A fixed drum for spare firing lead sits at the elbow of a robot arm, and this bracket holds it there. The datum is the elbow's axis where it meets the arm beam's outer face, with x along the beam. The bracket stands on that face, over four M8 screws at x 93 and 119, y ±34, which also clamp the beam to the hub inside it. The drum is 165 mm in diameter and 12 mm thick, lies centred on the axis just clear of the face, and takes two M5 screws at x 0, y ±24. Operators wind the lead by hand and may tug at the drum's rim with 100 N. One is needed per robot, 30 a year, for outdoor use.

Under the drum's middle the elbow shaft's locknut sits in a 66 mm recess of the hub, and the shaft ends 0.6 mm below the hub's face. Round it that face is solid and flush with the beam's, so the bracket can be a flat plate that lies on both, under the drum. The hub could carry the drum without a bracket, but would need new tapped holes; the plate uses the four that are there. I cut it from 6.35 mm of 6061-T6.

The drum lies on the plate, 6.35 mm off the beam. Two countersunk M5x16 screws hold it from below, 9.6 mm deep in its threads, with their heads flush above the locknut. They go in before the bracket is put on the beam. A 100 N tug at the far rim acts 176 mm from the nearer pair of M8 screws. There the plate is 85 mm wide, less two 9 mm holes, and bends with 100 × 176 / 450 = 39 MPa, where 6061-T6 bears 240 MPa. The rim lifts by some 1.5 mm and springs back.

The foot stays solid round the four 9 mm holes, because the screws that join beam and hub clamp through it. They are M8x25, which puts 15 mm of thread in the hub. The outline tapers from 88 mm at the foot to 76 mm at the tip, with rounded corners so that leads don't catch.

The plate lies under the drum for the sake of winding. A bracket that reaches over the drum gets in the way: over some 60° its foot leaves only 2 mm beside the drum's edge, and the beam 1 mm under it, but a firing lead is 4 to 6 mm thick. Each turn has to be threaded through by its end, and a lead with its plug on won't pass. Held from below, the drum has nothing over it, and the nearest screw heads are 9 mm from its edge. The lead is laid into the groove from outside, all the way round, with its plug on.

The part in build123d (millimetres):

```python
"""Drum bracket. Lies on the beam's outer face and reaches under the drum to the elbow's axis, so that lead can be wound on from outside."""

import math
from types import SimpleNamespace as Sizes
from build123d import *

CLEAR = {3: 3.4, 4: 4.5, 5: 5.5, 6: 6.6, 8: 9, 10: 11}  # ISO 273 clearance holes
BEAM = Sizes(high=101.6, wide=38.1, start=70, tongue=60, bolts=[(x, y) for x in (93, 119) for y in (-34, 34)], port=175, grommet=(21, 25), hatch=465)
DRUM = Sizes(d=165, thick=12, bolts=[(0, -24), (0, 24)])
GUARD = Sizes(high=6.35, half=44)
UP = (0, 0, 1)
RIGHT = (1, 0, 0)
BACK = (0, 1, 0)
CUT = Mode.SUBTRACT
FROM_BELOW = (Align.CENTER, Align.CENTER, Align.MIN)


def at_z(spots, z):
    return [(x, y, z) for x, y in spots]


def outline(corners, plane=Plane.XY):
    """A sketch through corners (u, v) or (u, v, radius)."""
    points, turns = [Vector(*c[:2]) for c in corners], []
    for k, (corner, p) in enumerate(zip(corners, points)):
        a, b = (points[k - 1] - p).normalized(), (points[(k + 1) % len(points)] - p).normalized()
        r, half = corner[2] if len(corner) > 2 else 0, math.radians(a.get_angle(b)) / 2
        turns.append([p + a * (r / math.tan(half)), p + (a + b).normalized() * (r / math.sin(half) - r), p + b * (r / math.tan(half))] if r else [p])
    with BuildSketch(plane) as sketch:
        with BuildLine():
            for turn, after in zip(turns, turns[1:] + turns[:1]):
                if len(turn) == 3:
                    ThreePointArc(*turn)
                if (turn[-1] - after[0]).length > 1e-6:
                    Line(turn[-1], after[0])
        make_face()
    return sketch.sketch


def slab(corners, low, high, along="z", mode=Mode.ADD):
    """Extrudes an outline from low to high: corners are (x, y) along z, (y, z) along x, and (x, z) along y."""
    plane, way = {"z": (Plane.XY, UP), "x": (Plane.YZ, RIGHT), "y": (Plane.XZ, BACK)}[along]
    extrude(outline(corners, Plane(Vector(way) * low, plane.x_dir, plane.z_dir)), high - low, way, mode=mode)


def disc(d, low, high, spots=((0, 0),), mode=Mode.ADD):
    with Locations(*at_z(spots, low)):
        Cylinder(d / 2, high - low, align=FROM_BELOW, mode=mode)


half, end = GUARD.half, BEAM.start + BEAM.tongue
with BuildPart() as part:
    slab([(-22, -half + 6, 20), (end, -half, 8), (end, half, 8), (-22, half - 6, 20)], 0, GUARD.high)
    disc(CLEAR[8], 0, GUARD.high, BEAM.bolts, CUT)
    disc(CLEAR[5], 0, GUARD.high, DRUM.bolts, CUT)
    with Locations(*at_z(DRUM.bolts, 0)):  # countersinks underneath, for ISO 10642 heads
        Cone(2.26 * 5 / 2, CLEAR[5] / 2, (2.26 * 5 - CLEAR[5]) / 2, align=FROM_BELOW, mode=CUT)

result = part.part
```
